This is the long horizontal member of a manipulator's outer arm. It starts at a welded joint 200 mm from the elbow's axis and ends at a vertical post whose axis is 1,650 mm from the elbow. The short root piece and the post will take over the section you choose. The root piece is fitted round an elbow boss of 200 mm diameter, so the member should be no wider than that.

At the post hang 600 kg of load and about 150 kg of post, swivel and controls. Sag counts for more than strength, as the operator feels the arm run downhill. A bundle of air lines, 20 mm thick, has to run from elbow to post, protected from knocks. When the arm folds, parts of the head pass 110 mm below its axis. At the end of its swing, a rubber-like buffer meets its side. 40 a year, painted, indoors.

A closed hollow section resists bending and twist and hides the air lines, so I saw this beam from 200 x 200 x 6 mm in S355.

At the root joint, 750 kg on 1,450 mm gives 10.7 kN m. With a section modulus of about 283,000 mm³ that is 38 MPa. The beam's own sag is about 1.3 mm. A 150 mm section of the same wall would be strong enough too, but would sag two and a half times as far. The 200 mm width matches the boss, and the half depth of 100 mm passes over the head's parts.

The root end is cut square for a butt weld. The other end is mitred at 45° on the post's axis, so the top is 1,550 mm long and the underside 1,350. The post, cut the same way, closes the corner wall to wall, and the lines turn down inside it. The flat side meets the buffer.

The model, in CadQuery:

```python
"""Arm beam, along x. x = 0 is the post's axis and z = 0 the beam's own, with z up; the root end, toward the elbow, lies at x = -1450."""

import cadquery as cq

RADIUS = 4000
PIVOT_X = 50
LINK, ELBOW_X = 2000, 300
ARM_L = RADIUS - PIVOT_X - LINK - ELBOW_X
ARM_W = 200
ARM_WALL = 6
ROOT_TO = 200


def box_section(plane, w, h, wall, length):
    """A cold-formed hollow section, EN 10219."""
    outer = plane.rect(w, h).extrude(length).edges("|X").fillet(2 * wall)
    inner = plane.rect(w - 2 * wall, h - 2 * wall).extrude(length).edges("|X").fillet(wall)
    return outer.cut(inner)


length = ARM_L - ROOT_TO

beam = box_section(
    cq.Workplane("YZ", origin=(-length, 0, 0)), ARM_W, ARM_W, ARM_WALL, length + ARM_W
)
mitre = (
    cq.Workplane("XZ")
    .polyline([(-ARM_W, -ARM_W), (2 * ARM_W, -ARM_W), (2 * ARM_W, ARM_W), (ARM_W, ARM_W)])
    .close()
    .extrude(ARM_W, both=True)
)

result = beam.cut(mitre)
```
